A boom sticks out of the front of a seabed camera frame, and its root needs support from below. Everything there is 25.4 mm square slotted profile with flush undersides, taking M6 sliding nuts at 25.4 mm pitch.

Datum: the middle of the front cross rail, on its underside. The boom butts against the rail's front face at the datum and runs forward. Two keel rails butt against its rear face, 114.3 mm to the left and right, and run aft.

The boom carries 9 kg, centred 635 mm ahead of the datum. A lifting snatch doubles its weight to 177 N. A light plate on top helps, but size this piece to carry the bending alone. The cross rail must not be left to take it in twist.

There is 20 mm of height below the rails. Feet under the keel rails begin 67 mm aft of the datum. Seawater; two a year.

The moment has to reach the keel rails, which can take it in bending. So the plate runs from under the boom, across the front rail and on under both keel rails: four screws in the cross rail, three in the boom and two in each keel rail.

It is 254 mm wide at the back and tapers to 25.4 mm at the boom. It ends 63.5 mm aft of the datum, clear of the feet.

Thickness is settled at the first boom hole, where 82 mm of width is left. The moment there is 177 × 0.61 = 108 N·m. At 10 mm thick the stress is 79 MPa. At 5 mm it would be 315 MPa, above the 240 MPa yield of 6061-T6. Ten millimetres and a screw head still fit in the 20 mm below.

The outline is laser cut, the 6.6 mm holes are drilled in a jig, and the plate is anodised.

The model, in build123d:

```python
"""Boom plate. A tee plate that runs on under both keel rails, so that the boom's weight bends these and doesn't twist the front rail.
The origin is the datum; y runs forward, and z down from the rails' undersides."""

from build123d import *

BAR = 25.4
CLEAR = {3: 3.4, 4: 4.5, 5: 5.5, 6: 6.6, 8: 9}
INNER_X = 4.5 * BAR  # from the middle to each keel rail
PLATE_T, PLATE_R = 5, 2
BOOM_PLATE_T = 10
Z = Vector(0, 0, 1)
SIDES = (-1, 1)


def outline(*corners):
    """A face through corners (x, y) or (x, y, radius)."""
    with BuildSketch() as shape:
        Polygon(*[c[:2] for c in corners], align=None)
        for corner in (c for c in corners if len(c) == 3):
            fillet(shape.vertices().sort_by_distance((*corner[:2], 0))[0], corner[2])
    return shape.sketch


def flat_piece(sketch, thickness):
    with BuildPart() as piece:
        extrude(sketch, amount=thickness, dir=Z)
    return piece.part


def joining_plate(corners, holes, thickness=PLATE_T):
    """Corners and holes count in profile widths."""
    with BuildSketch() as plate:
        add(outline(*[(x * BAR, y * BAR, PLATE_R) for x, y in corners]))
        with Locations(*[(x * BAR, y * BAR) for x, y in holes]):
            Circle(CLEAR[6] / 2, mode=Mode.SUBTRACT)
    return flat_piece(plate.sketch, thickness)


KEEL_AT = INNER_X / BAR
BOOM_PLATE_HOLES = [(k - 1.5, 0) for k in range(4)] + [(0, k + 1) for k in range(3)] + [(side * KEEL_AT, -k - 1) for side in SIDES for k in range(2)]

half = [(KEEL_AT + 0.5, -2.5), (KEEL_AT + 0.5, -0.5), (2, 0.5), (0.5, 3.5)]

result = joining_plate([*half, *[(-x, y) for x, y in reversed(half)]], BOOM_PLATE_HOLES, BOOM_PLATE_T)
```
